A drone's obstacle receiver sits under the roof and must see infrared from all round through a window that closes the roof and goes in by hand from above, 100,000 a year. Taking the window's finished top as zero, the roof has a pocket 15.4 × 8.5 mm with its floor at -1.1 mm and an opening 12.05 × 6.35 mm through it, and at each short end of the opening a wall runs down to -4.75 mm, where the opening has narrowed to 11.97 mm. The receiver is a 5 × 4.4 mm block, 5.4 × 4.8 with its shield, that lies against the window's underside with a lens of 1.6 mm radius standing up in the middle.

The window has to pass infrared and also snap in, so it is moulded in an infrared-passing polycarbonate, which is tough enough for hooks.

The plate is 15.2 × 8.3 × 1.1 mm and fills the pocket with 0.1 mm a side. A dome of 2.7 mm radius rises from it, hollowed to 1.65 mm, so the tip of the receiver's lens stands 0.5 mm above the plate and can look out sideways as well as up.

Two hooks, 4 mm wide and 1.05 mm thick, go down through the opening and catch under its end walls by about 0.3 mm. Bent that far over 3.7 mm, they strain by about 1.5 × 1.05 × 0.32/3.7² = 3.7%, once, at fitting. They stand 9.1 mm apart, clear of the shield. A slot in the plate above each barb lets the mould form it without a slide.

The model, in CadQuery:

```python
"""Sensor plate. Z = 0 at its top. The hooks' barbs are moulded through the two slots."""

import math
import cadquery as cq

DRAFT_ANGLE = 0.6
DRAFT = math.tan(math.radians(DRAFT_ANGLE))
PLATE_SIZE = (15.2, 8.3)
PLATE_T = 1.1
DOME_R = 2.7
HOOK_X, HOOK_DROP = 5.9, 6.0


def dome(r, z0):
    """A round post from z0 up to 0.1, with a half ball on top."""
    bulge = r * math.sqrt(0.5)
    return (
        cq.Workplane("XZ")
        .moveTo(0, z0)
        .lineTo(r, z0)
        .lineTo(r, 0.1)
        .threePointArc((bulge, 0.1 + bulge), (0, 0.1 + r))
        .close()
        .revolve(360, (0, 0, 0), (0, 1, 0))
    )


# The plate has its size at the top and widens toward its underside
w, l = (size + 2 * PLATE_T * DRAFT for size in PLATE_SIZE)
outline = cq.Sketch().rect(w, l).vertices().fillet(0.4 + PLATE_T * DRAFT)
plate = (
    cq.Workplane("XY", origin=(0, 0, -PLATE_T))
    .placeSketch(outline)
    .extrude(PLATE_T, taper=DRAFT_ANGLE)
    .union(dome(DOME_R, -0.5))
    .cut(dome(DOME_R - 1.05, -2))
)

# Slots over the barbs
slot_x = HOOK_X + 0.175
slots = (
    cq.Workplane("XY", origin=(0, 0, -PLATE_T - 0.1))
    .pushPoints([(-slot_x, 0), (slot_x, 0)])
    .rect(0.95, 4.6)
    .extrude(PLATE_T + 1.1)
)
plate = plate.cut(slots)

# Hooks, with their sides drafted toward the plate
catch = 1.2 - HOOK_DROP
hook = [(-1.35, -0.5), (-1.15, -HOOK_DROP), (-0.1, -HOOK_DROP), (0.4, catch - 0.2), (0.4, catch), (-0.1, catch), (-0.3, -PLATE_T), (-0.3, -0.5)]
sides = (
    cq.Workplane("XY", origin=(4.5, 0, -7))
    .rect(9, 4)
    .workplane(offset=7)
    .rect(9 + 14 * DRAFT, 4 + 14 * DRAFT)
    .loft(ruled=True)
)
hook_body = (
    cq.Workplane("XZ")
    .polyline([(HOOK_X + x, z) for x, z in hook])
    .close()
    .extrude(3, both=True)
    .intersect(sides)
)

result = plate.union(hook_body).union(hook_body.mirror("YZ"))
```
